The load platform of a stair climber is a 3 mm steel plate, carried by a steel arm along each side. It needs a stiffener across its underside, part-way along.

- Arms: inner faces 384 mm apart; the stiffener joins both arms and the plate.
- Place: centred 215 mm ahead of the plate's rear edge.
- Below it a motor swings up when the tracks open. From 195 to 235 mm ahead of the rear edge, nothing may hang more than 23 mm below the plate.
- Load: 130 kg, at worst standing on a narrow foot in the middle.
- Outdoor use, coated together with the platform.
- Quantity: 300 a year.

The motor allows 23 mm of depth, so the stiffness has to come from width. A flat steel tube, 40 mm wide and 20 mm high with a 1.5 mm wall, stays 3 mm inside that limit.

Treating the arms as simple supports and ignoring the plate's help, 1,275 N x 384 / 4 = 122 N m. With its rounded corners the tube's section modulus is about 1,100 mm³, so the stress is 111 MPa against 355 for S355. It bends by about 0.7 mm.

A tube also closes itself against dirt once its ends are welded to the arms. It is standard stock, sawn square to 384 mm, with no holes and no further work. An open channel folded from sheet would cost a bending step and twist more under a load off its middle.

The part in build123d (millimetres):

```python
"""Deck rib, drawn standing on one end: its length runs up z from 0, its 40 mm width along x and its 20 mm height along y. In place it lies across, flat under the plate."""

from build123d import *

PLATE = 6
FRAME_X = 200  # from the platform's middle to the outer side of the climber's frame
TUBE_W = 20
TUBE_D = 40
TUBE_R = 3
PIN_PLAY = 0.5
FOLD_SHIM = (22, 16, 1.5)
ARM_X = FRAME_X - FOLD_SHIM[2] - PIN_PLAY - PLATE
DECK_TUBE_WALL = 1.5
w = TUBE_D
h = TUBE_W
wall = DECK_TUBE_WALL
length = 2 * ARM_X
r = TUBE_R

with BuildPart() as tube:
    with BuildSketch():
        RectangleRounded(w, h, r)
        RectangleRounded(w - 2 * wall, h - 2 * wall, r - wall, mode=Mode.SUBTRACT)
    extrude(amount=length)

result = tube.part
```
